- Ring round a small centrifuge in a benchtop analyzer; it must hold whatever comes loose at 10,000 rpm.
- Datum: spin axis, deck surface as z 0.
- Four buckets swing out to a radius of 44 mm in the plane z 34, within 6 mm above and below it. At rest they hang down to z 14.
- Worst fragment: a loaded bucket, 3.5 g, body 8.6 mm across, its mass centre at 31 mm radius.
- Deck: 12 mm thick, with screw holes for M3 from below on a 105 mm circle at 60°, 180° and 300°.
- A flat lid closes the top at z 44, with M3 holes at the same places.
- The motor, below z 22, needs cooling air.
- Neighbouring units leave a circle of 115 mm.
- 100 a year.

At 10,000 rpm a bucket leaves at 1047 × 0.031 = 32 m/s, with about 2 J. To punch an 8.6 mm plug through 5 mm of steel takes roughly 27 × 5 × 250 N over half the wall, some 80 J. So the threads set the thickness, not the blow: an M3 hole in the end face keeps 1 mm on each side of a 5 mm wall.

The ring is turned from steel tube, 110 mm outside, 100 inside and 44 high. It clears the swung buckets by 6 mm. A seamless ring has no joint to open. The steel is a free-cutting grade, because the part is all turning, drilling and tapping; nickel plating keeps off rust.

Six 6 mm vents sit at z 10, level with the motor's foot and below the buckets even at rest, so none lies where a fragment would strike. The lid's three threads do reach into that zone, but their screws fill most of each hole. The vents lie 30° from the screws, so none cuts a thread.

CAD program (CadQuery, mm):

```python
"""Guard."""

import math
import cadquery as cq

SHEET = 2
PLATE = 12
GUARD_D, GUARD_WALL, GUARD_H = 110, 5, 44
PITCH = {2: 0.4, 2.5: 0.45, 3: 0.5, 4: 0.7, 5: 0.8, 6: 1, 8: 1.25}
DRILL_POINT = math.tan(math.radians(20))


def circle(pcd, count, start=0):
    angles = [math.radians(start + 360 * k / count) for k in range(count)]
    return [(pcd / 2 * math.cos(a), pcd / 2 * math.sin(a)) for a in angles]


def tap(d, length, grip):
    """The tapped hole of a screw, down from the origin: blind and a pitch and a half past the screw's tip."""
    pitch = PITCH[d]
    depth = math.ceil(2 * (length - grip + 1.5 * pitch)) / 2
    core, run_out = d - pitch, 2 * pitch
    outline = [
        (0, 0),
        (d / 2, 0),
        (d / 2, -depth),
        (core / 2, -depth),
        (core / 2, -depth - run_out),
        (0, -depth - run_out - core / 2 * DRILL_POINT),
    ]
    return cq.Workplane("XZ").polyline(outline).close().revolve(360, (0, 0, 0), (0, 1, 0))


GUARD_SCREWS = tap(3, 20, PLATE).mirror("XY")
GUARD_LID_SCREWS = tap(3, 8, SHEET)

guard = cq.Workplane("XY").circle(GUARD_D / 2).circle(GUARD_D / 2 - GUARD_WALL).extrude(GUARD_H)

for x, y in circle(GUARD_D - GUARD_WALL, 3, 60):
    guard = guard.cut(GUARD_SCREWS.translate((x, y, 0)))
    guard = guard.cut(GUARD_LID_SCREWS.translate((x, y, GUARD_H)))

for x, y in circle(GUARD_D, 6, 30):  # cooling vents
    vent = cq.Workplane(cq.Plane(origin=(x, y, 10), xDir=(0, 0, 1), normal=(x, y, 0)))
    guard = guard.cut(vent.circle(6 / 2).extrude(-(GUARD_WALL + 1)))

result = guard
```
